A toy hand's thumb is swung by a pull rod behind the palm. This plate lies flat on one side of the thumb and carries one end of the cross bar that the rod pulls. Coordinates are (along the thumb, toward its back) in mm from the hinge pin.

- Hinge pin: 4 mm, at (0, 0).
- Thumb floor tabs, 2 mm thick, at height 0: 5 mm long at 8.5 and 9 mm long at 26. The floor widens across this plate's plane from 36 onward.
- Cross bar end: 7 x 3 mm, centred at (-26.5, -14.1), its 7 mm side square to the line from the pin. The bar's 11 mm wide shoulder bears on the plate's face.
- The thumb moves between 36° and 96° above a fixed 3 mm palm plate, whose top is 11 mm below the pin. Anything below must run in a 3 mm wide slot, from 11.8 mm behind the pin to 15.5 mm ahead.
- Load at the bar: 25 N in abuse, square to the arm.
- 20,000 a year.

The palm slot is 3 mm wide, so a 2 mm plywood plate runs in it with 0.5 mm on each side. One laser-cut outline joins thumb side and crank arm, which avoids a joint at the hinge, where the bending is greatest.

The thumb part is 11 mm deep, ends at 35 mm, short of the wider floor, and has two slots for the floor tabs. The pin hole is 4.3 mm.

The bar sits 30 mm from the pin. Over the thumb's travel the arm stays within 34° of square to the palm plate, so it fits the slot at both ends. It tapers from 11 mm at the pin to 8 mm. The weakest section is at the pin, where the hole leaves 6.7 mm of the 11 mm width, and 25 N x 30 mm gives 20 MPa.

The end widens to 17 mm. That leaves 4.9 mm of wood on each side of the bar's slot, in the direction of the pull, and backs the whole shoulder. It still passes the palm slot lengthwise.

CAD program (CadQuery, mm):

```python
"""Inner crank."""

import cadquery as cq

THIN, THICK = 2, 3  # thin-ply birch, sorted to 0.1
PLAY = 0.2  # tab in slot
RUN = 0.3  # pin or rivet in a cut hole
THUMB_PIN = (4, 6, 13.2, 26)  # diameter, collars, length over the collars, whole length
THUMB_HALF_DEPTH = 5.5
THUMB_TABS = [(8.5, 5), (26, 9)]
THUMB_STEP = 36
CRANK, CRANK_TURN, CRANK_HALF, CRANK_END = 30, -152, 4, (8, 17)  # it tapers to an end of this length and width
BAR_TAB = 7

(long, wide), hub = CRANK_END, THUMB_HALF_DEPTH
shoulder, end = CRANK - long / 2, CRANK + long / 2
half = [(hub, 0), (CRANK_HALF, shoulder), (wide / 2, shoulder), (wide / 2, end)]

crank = (
    cq.Workplane("XY")
    .polyline(half + [(-x, y) for x, y in reversed(half)])
    .close()
    .extrude(THIN)
    .edges("|Z")
    .edges(cq.selectors.BoxSelector((-CRANK_HALF - 1, shoulder - 1, -1), (CRANK_HALF + 1, shoulder + 1, THIN + 1)))
    .fillet(1.5)
    .edges("|Z")
    .edges(">X or <X")
    .fillet(2)
    .moveTo(0, CRANK)
    .rect(BAR_TAB + PLAY, THICK + PLAY)
    .cutThruAll()
    .rotate((0, 0, 0), (0, 0, 1), CRANK_TURN - 90)
)

bar_length = THUMB_STEP - 1 - hub  # between the centres of its round ends
part = (
    cq.Workplane("XY")
    .moveTo(bar_length / 2, 0)
    .slot2D(bar_length + 2 * hub, 2 * hub)
    .extrude(THIN)
    .union(crank)
    .moveTo(0, 0)
    .circle((THUMB_PIN[0] + RUN) / 2)
    .cutThruAll()
)
for station, tab in THUMB_TABS:
    part = part.moveTo(station, 0).rect(tab + PLAY, THIN + PLAY).cutThruAll()

result = part
```
